A 10 kV winding must be sealed, insulated and held as one solid coil. Three per transformer, 900 a year.

Datum: coil axis and mid-height; positions are (across, up) in mm.

1. Winding and glass mesh fill radius 205 to 243, with flats at 243 front and rear. The winding ends at ±321, the mesh at ±340. Copper leads join it to the metal in 2 and 3: they reach 247 from the axis in front, 253 behind, and ±327 up and down.
2. Front: four M16 studs, 22 diameter, contact faces 286 from the axis, at (6, −164), (−18, −206), (6, 222), (−18, 180).
3. Rear: two terminals, 28 diameter, faces at 310, at (0, ±281). Six M10 inserts, 16 diameter, faces at 277, at (28; 62.5, 12.5, −37.5) and (−28; −62.5, −12.5, 37.5).
4. A tube of 190 radius stands inside. The next coil's axis is 520 away; keep 25 of air.
5. Supports press on the ends, 720 apart, with up to 13.2 kN: four screws are set to 2.2 kN each, and the hot coil's growth adds half as much again.
6. 75 kV impulse; a winding 97 K over its room, so 137 °C on average in a room at 40 °C, which takes resin of class F (155 °C); self-extinguishing.

Air bubbles beside 10 kV copper would discharge and eat the insulation, so I cast filled epoxy round the winding under vacuum. The filler also makes it put itself out.

The bore is 205 mm in radius, flush with the mesh, which leaves 4 mm of resin and glass over the copper and 15 mm of air to the tube. Outside, a radius of 246 mm gives 7 mm of cover at the sides and 28 mm of air to the next coil. The 720 mm height leaves 39 mm of resin beyond the winding at each end, where the supports press, and 33 mm beyond the terminals' leads.

Flats 140 mm wide, at 252 mm in front and 264 mm behind, cover the leads and give the bosses a level root. Each stud, terminal and insert stands in a tapered boss, which lengthens the surface path and releases from the mould. The metal faces stand 1 mm proud, so that bolted copper bears on metal, not on resin.

CAD program (build123d, mm):

```python
"""HV body."""

from functools import cache
from math import acos, atan2, cos, degrees, hypot, radians, sin, tan
from build123d import *

HV_STRIP = (6.3, 3.15)
THREAD_PITCH = {3: 0.5, 4: 0.7, 5: 0.8, 6: 1, 8: 1.25, 10: 1.5, 12: 1.75, 16: 2}
STUD_M = 16
DRILL_POINT = 118
COIL_0, COIL_1 = 350, 1070
COIL_H = COIL_1 - COIL_0
HV_IN, HV_OUT, FACE_HALF, FRONT_FACE, REAR_FACE = 205, 246, 70, 252, 264  # at 75 kV the 28 of air between two coils take 2.4 kV/mm, and bear 2.8
SECTION_IN, SECTION_OUT, SECTION_FLAT = 209, 239, (35, 66)
TAP_Z = (COIL_0 + COIL_1) / 2  # the coil's mid-height over the floor, which is z = 0 in the finished body
DISC_PITCH, END_DISCS, INNER_DISCS, TAP_BREAK, LINK_BREAK = 14, 9, 12, 30, 12
END_SECTION_H, INNER_SECTION_H = END_DISCS * DISC_PITCH, INNER_DISCS * DISC_PITCH
INNER_SECTION_Z = (TAP_BREAK + INNER_SECTION_H) / 2
LINK_Z = TAP_BREAK / 2 + INNER_SECTION_H + LINK_BREAK / 2
END_SECTION_Z = LINK_Z + (LINK_BREAK + END_SECTION_H) / 2
WINDING_END = END_SECTION_Z + END_SECTION_H / 2
MESH_T, MESH_COVER = SECTION_IN - HV_IN, 20
HV_SPACERS, HV_SPACER, END_SPACER_H = 6, (24, 12), COIL_H / 2 - WINDING_END  # round the coil, at each end and break
LINK_WINDOW, TAP_WINDOW, TERMINAL_WINDOW = (66, 80), (136, 150), (60, 100)  # in the outer mesh
MESH_H, MESH_0 = COIL_H - 2 * MESH_COVER, COIL_0 + MESH_COVER - TAP_Z
STUDS_Z, CAP_STUD, NUT_STUD = (-185, 201), (6, 21), (-18, -21)  # the middle of each pair, and its two studs about that
STUD_BACK = 247
STUD_D, STUD_FACE, STUD_THREAD, STUD_BOSS = 22, 286, 32, (26, 22)
BOSS_BEAD, BOSS_RIM_R, FACE_PROUD, COIL_CHAMFER = 2, 3, 1, 1
STUD_CHAMFER, STUD_GROOVE, INSERT_GROOVE = 1.5, (2, 6), (1, 4)  # depth and width of the grooves that anchor them in the resin
TERMINAL_D, TERMINAL_FACE, TERMINAL_THREAD, TERMINAL_Z, TERMINAL_BOSS = 28, 310, 34, 281, (30, 22)
TAP_X, TAP_STEP, TAP_D, TAP_BACK, TAP_FACE, TAP_BOSS = 28, 25, 16, 253, 277, (18, 14)
TAP_M, TAP_THREAD = 10, 16
TAP_LEAD_W, TAP_LEAD_T, TAP_LEAD_FOOT, TAP_LEAD_RAMP = 6, 3, 10, 15
SHORT_TAP_LEAD, MIDDLE_TAP_LEAD, LONG_TAP_LEAD, LINE_LEAD, LINK_LEAD = 30, 56, 96, 42, 30  # from the insert or stud to the middle of the foot
TAPS = ((1, 2.5, 2, SHORT_TAP_LEAD, -1), (1, 0.5, 1, SHORT_TAP_LEAD, -1), (1, -1.5, 0, MIDDLE_TAP_LEAD, 1),
        (-1, -2.5, 0, MIDDLE_TAP_LEAD, -1), (-1, -0.5, 1, SHORT_TAP_LEAD, 1), (-1, 1.5, 2, LONG_TAP_LEAD, 1))
ON = (Align.CENTER, Align.CENTER, Align.MIN)
UNDER = (Align.CENTER, Align.CENTER, Align.MAX)
UP = (0, 0, 1)
RIGHT = (1, 0, 0)
FRONT = (0, -1, 0)
REAR = (0, 1, 0)
SIDES = (-1, 1)


def facing(point, way):
    """A place whose z points along way."""
    return Location(Plane(point, x_dir=REAR if way[0] else RIGHT, z_dir=way))


def polar(r, angle):
    return r * cos(radians(angle)), r * sin(radians(angle))


def drill(points, way, d, depth):
    """Holes in the piece being built, from points on a face that looks along way."""
    with Locations(*[facing(p, way) for p in points]):
        Cylinder(d / 2, depth, align=UNDER, mode=Mode.SUBTRACT)


def core_drill(d):
    return round(d - THREAD_PITCH[d] + 0.01, 1)


def point_length(d):
    return d / 2 / tan(radians(DRILL_POINT / 2))


def drilled_depth(d, thread):
    """To the drill's tip, under a blind thread."""
    return thread + 2 * THREAD_PITCH[d] + point_length(core_drill(d))


def drill_blind(points, way, d, depth):
    """Holes that end in the drill's point, under their depth."""
    drill(points, way, d, depth)
    with Locations(*[facing(p, way) * Pos(0, 0, -depth) for p in points]):
        Cone(0, d / 2, point_length(d), align=UNDER, mode=Mode.SUBTRACT)


def tap_blind(points, way, d, thread):
    """Blind tapped holes in the piece being built; the drill goes two pitches deeper."""
    drill(points, way, d, thread)
    drill_blind(points, way, core_drill(d), thread + 2 * THREAD_PITCH[d])


def bent(path, t, radii, plane=Plane.YZ):
    """The section of a strip along its middle line, with the inside radius of each bend."""
    points = [Vector(p) for p in path]
    ways = [(b - a).normalized() for a, b in zip(points, points[1:])]
    normals = [Vector(-w.Y, w.X) for w in ways]
    mitres = [normals[0], *[(a + b) / (1 + a.dot(b)) for a, b in zip(normals, normals[1:])], normals[-1]]
    left, right = ([p + m * (side * t / 2) for p, m in zip(points, mitres)] for side in (1, -1))
    with BuildSketch() as section:
        Polygon(*right, *left[::-1], align=None)
        for k, radius in enumerate(radii, 1):
            inside, outside = (left, right) if ways[k - 1].cross(ways[k]).Z > 0 else (right, left)
            fillet(section.vertices().sort_by_distance(outside[k])[0], radius + t)
            fillet(section.vertices().sort_by_distance(inside[k])[0], radius)
    return plane * section.sketch


def padded_circle(r, pads):
    """A circle with flats (direction, half width, reach) that run into it on tangents."""
    spans = [degrees(atan2(half, reach) + acos(r / hypot(half, reach))) for _, half, reach in pads]
    with BuildSketch() as outline:
        with BuildLine():
            for k, ((way, half, reach), span) in enumerate(zip(pads, spans)):
                corners = [polar(hypot(half, reach), way + s * degrees(atan2(half, reach))) for s in SIDES]
                Polyline(polar(r, way - span), *corners, polar(r, way + span))
                following = (k + 1) % len(pads)
                CenterArc((0, 0), r, way + span, (pads[following][0] - spans[following] - way - span) % 360)
        make_face()
    return outline.sketch


def skin(inner, t, height):
    """A wound layer of t round an outline."""
    with BuildPart() as layer:
        with BuildSketch():
            add(inner)
            offset(amount=t)
            add(inner, mode=Mode.SUBTRACT)
        extrude(amount=height)
    return layer.part


def tube(outer, inner, length):
    with BuildPart() as piece:
        Cylinder(outer / 2, length, align=ON)
        Hole(inner / 2)
    return piece.part


def anchor(d, length, groove):
    """The body of what is cast in, under z = 0: grooved against pulling out. Its knurl, against turning, isn't drawn."""
    depth, width = groove
    with BuildPart() as body:
        Cylinder(d / 2, length, align=UNDER)
        with BuildSketch(Plane.XZ), Locations((d / 2, -length / 2)):
            Rectangle(2 * depth, width)
        revolve(axis=Axis.Z, mode=Mode.SUBTRACT)
    return body.part


def lead_place(x, z, foot_z, reach, side):
    """From the back of an insert or stud, it leans so far that its foot lies at foot_z."""
    return Pos(x, 0, z) * Rot(0, side * degrees(acos((foot_z - z) / reach)), 0)


def tap_lead_place(section, up, discs, reach, side):
    """Its foot lies on the section's last turn, or on the crossover between two double discs."""
    return lead_place(section * TAP_X, up * TAP_STEP, section * (TAP_BREAK / 2 + discs * DISC_PITCH), reach, side)


END_SECTIONS = [Pos(0, 0, s * END_SECTION_Z) for s in SIDES]
INNER_SECTIONS = [Pos(0, 0, s * INNER_SECTION_Z) for s in SIDES]
MESHES = [Pos(0, 0, MESH_0)]
END_SPACERS, LINK_SPACERS, TAP_SPACERS = ([Rot(0, 0, k * 360 / HV_SPACERS) * Pos((SECTION_IN + SECTION_OUT) / 2, 0, z) for z in heights for k in range(HV_SPACERS)]
                                          for heights in ([s * (WINDING_END + END_SPACER_H / 2) for s in SIDES], (-LINK_Z, LINK_Z), (0,)))
CAP_STUDS, NUT_STUDS = ([facing((x, -STUD_FACE, pair + z), FRONT) for pair in STUDS_Z] for x, z in (CAP_STUD, NUT_STUD))
LINE_TERMINALS = [facing((0, TERMINAL_FACE, s * TERMINAL_Z), REAR) for s in SIDES]
TAP_INSERTS = [facing((section * TAP_X, TAP_FACE, up * TAP_STEP), REAR) for section, up, *_ in TAPS]
TAP_LEADS = {"Short tap lead": SHORT_TAP_LEAD, "Middle tap lead": MIDDLE_TAP_LEAD, "Long tap lead": LONG_TAP_LEAD}
SHORT_TAP_LEADS, MIDDLE_TAP_LEADS, LONG_TAP_LEADS = ([tap_lead_place(*tap) for tap in TAPS if tap[3] == reach] for reach in TAP_LEADS.values())
LINE_LEADS = [lead_place(0, s * TERMINAL_Z, s * WINDING_END, LINE_LEAD, 1) for s in SIDES]
LINK_LEADS = [lead_place(x, pair + z, s * LINK_Z + above * (LINK_BREAK + HV_STRIP[0]) / 2, LINK_LEAD, -above) * Rot(0, 0, 180)
              for (x, z), above in ((CAP_STUD, 1), (NUT_STUD, -1)) for pair, s in zip(STUDS_Z, SIDES)]


def section_outline():
    return padded_circle(SECTION_OUT, [(90, SECTION_FLAT[1], SECTION_OUT), (270, SECTION_FLAT[0], SECTION_OUT)])


def section_of_winding(height):
    """The room that its discs fill, with the resin and the crossovers between them"""
    outline = section_outline()
    with BuildPart() as section:
        with BuildSketch():
            add(outline)
            Circle(SECTION_IN, mode=Mode.SUBTRACT)
        extrude(amount=height / 2, both=True)
    return section.part


@cache
def make_hv_end_section():
    return section_of_winding(END_SECTION_H)


@cache
def make_hv_inner_section():
    return section_of_winding(INNER_SECTION_H)


@cache
def make_inner_mesh():
    """Three turns of glass prepreg mesh, tight on the mould's mandrel, which so centres the sections that are wound on it."""
    return tube(2 * SECTION_IN, 2 * HV_IN, MESH_H)


def hv_spacer(height):
    """Cast beforehand of the body's own resin, and roughened, so that it becomes one with it"""
    with BuildPart() as spacer:
        Box(*HV_SPACER, height)
    return spacer.part


@cache
def make_end_spacer():
    return hv_spacer(END_SPACER_H)


@cache
def make_link_spacer():
    return hv_spacer(LINK_BREAK)


@cache
def make_tap_spacer():
    return hv_spacer(TAP_BREAK)


@cache
def make_outer_mesh():
    """Three turns of the same mesh round the sections, cut out for studs and tap leads. It keeps the resin's wall from cracking"""
    wrap = skin(section_outline(), MESH_T, MESH_H)
    windows = ((FRONT, LINK_WINDOW, STUDS_Z), (REAR, TERMINAL_WINDOW, (-TERMINAL_Z, TERMINAL_Z)), (REAR, TAP_WINDOW, (0,)))
    with BuildPart() as mesh:
        add(wrap)
        for way, size, heights in windows:
            with BuildSketch(Plane.XZ), Locations(*[(0, z - MESH_0) for z in heights]):
                Rectangle(*size)
            extrude(amount=HV_OUT, dir=way, mode=Mode.SUBTRACT)
    return mesh.part


def cast_in_stud(d, length, thread):
    body = anchor(d, length, STUD_GROOVE)
    with BuildPart() as stud:
        Cylinder(STUD_M / 2, thread, align=ON)
        chamfer(stud.edges().sort_by(Axis.Z)[-1], STUD_CHAMFER)
        add(body)
    return stud.part


@cache
def make_link_stud():
    return cast_in_stud(STUD_D, STUD_FACE - STUD_BACK, STUD_THREAD)


@cache
def make_line_terminal():
    return cast_in_stud(TERMINAL_D, TERMINAL_FACE - TAP_BACK, TERMINAL_THREAD)


@cache
def make_tap_insert():
    body = anchor(TAP_D, TAP_FACE - TAP_BACK, INSERT_GROOVE)
    with BuildPart() as insert:
        add(body)
        tap_blind([(0, 0, 0)], UP, TAP_M, TAP_THREAD)
    return insert.part


def tap_lead_path(reach, back=TAP_BACK):
    low, high, length = SECTION_OUT + TAP_LEAD_T / 2, back - TAP_LEAD_T / 2, reach + TAP_LEAD_FOOT / 2
    return ((high, -TAP_D / 2), (high, length - TAP_LEAD_FOOT - TAP_LEAD_RAMP), (low, length - TAP_LEAD_FOOT), (low, length))


def tap_lead(reach, back=TAP_BACK):
    section = bent(tap_lead_path(reach, back), TAP_LEAD_T, (TAP_LEAD_T, TAP_LEAD_T))
    with BuildPart() as lead:
        extrude(section, amount=TAP_LEAD_W / 2, both=True)
    return lead.part


@cache
def make_short_tap_lead():
    return tap_lead(SHORT_TAP_LEAD)


@cache
def make_middle_tap_lead():
    return tap_lead(MIDDLE_TAP_LEAD)


@cache
def make_long_tap_lead():
    return tap_lead(LONG_TAP_LEAD)


@cache
def make_line_lead():
    return tap_lead(LINE_LEAD)


@cache
def make_link_lead():
    return tap_lead(LINK_LEAD, STUD_BACK)


def boss(radii, height):
    """A cone with a rounded rim and a bead at its root; the contact face, at z = 0, stands proud of it."""
    root, top = radii
    with BuildPart() as cone:
        with BuildSketch(Plane.XZ) as profile:
            Polygon((0, -height), (root + BOSS_BEAD, -height), (root, BOSS_BEAD - height), (top, -FACE_PROUD), (0, -FACE_PROUD), align=None)
            fillet(profile.vertices().sort_by_distance((top, -FACE_PROUD, 0))[0], BOSS_RIM_R)
        revolve(axis=Axis.Z)
    return cone.part


def hv_supports():
    """The insulation that is cast into an HV body: each piece and its places."""
    return [(make_inner_mesh(), MESHES), (make_outer_mesh(), MESHES), (make_end_spacer(), END_SPACERS), (make_link_spacer(), LINK_SPACERS), (make_tap_spacer(), TAP_SPACERS)]


def hv_conductors():
    """The metal that is cast into an HV body: each piece and its places."""
    return [(make_hv_end_section(), END_SECTIONS), (make_hv_inner_section(), INNER_SECTIONS), (make_link_stud(), CAP_STUDS + NUT_STUDS),
            (make_line_terminal(), LINE_TERMINALS), (make_tap_insert(), TAP_INSERTS), (make_line_lead(), LINE_LEADS), (make_link_lead(), LINK_LEADS),
            (make_short_tap_lead(), SHORT_TAP_LEADS), (make_middle_tap_lead(), MIDDLE_TAP_LEADS), (make_long_tap_lead(), LONG_TAP_LEADS)]


@cache
def make_hv_body():
    """Filled epoxy, cast under vacuum."""
    outline = padded_circle(HV_OUT, [(90, FACE_HALF, REAR_FACE), (270, FACE_HALF, FRONT_FACE)])
    bosses = [(boss(STUD_BOSS, STUD_FACE - FRONT_FACE), CAP_STUDS + NUT_STUDS), (boss(TERMINAL_BOSS, TERMINAL_FACE - REAR_FACE), LINE_TERMINALS),
              (boss(TAP_BOSS, TAP_FACE - REAR_FACE), TAP_INSERTS)]
    inserts = [*hv_supports(), *hv_conductors()]
    with BuildPart() as body:
        with BuildSketch(Plane.XY.offset(COIL_0 - TAP_Z)):
            add(outline)
            Circle(HV_IN, mode=Mode.SUBTRACT)
        extrude(amount=COIL_H)
        chamfer(body.edges().group_by(Axis.Z)[0] + body.edges().group_by(Axis.Z)[-1], COIL_CHAMFER)
        for cone, places in bosses:
            with Locations(*places):
                add(cone)
        for insert, places in inserts:
            with Locations(*places):
                add(insert, mode=Mode.SUBTRACT)
        with Locations(*TAP_INSERTS):
            Cylinder(TAP_M / 2, drilled_depth(TAP_M, TAP_THREAD), align=UNDER, mode=Mode.SUBTRACT)
    return body.part


result = make_hv_body()
```
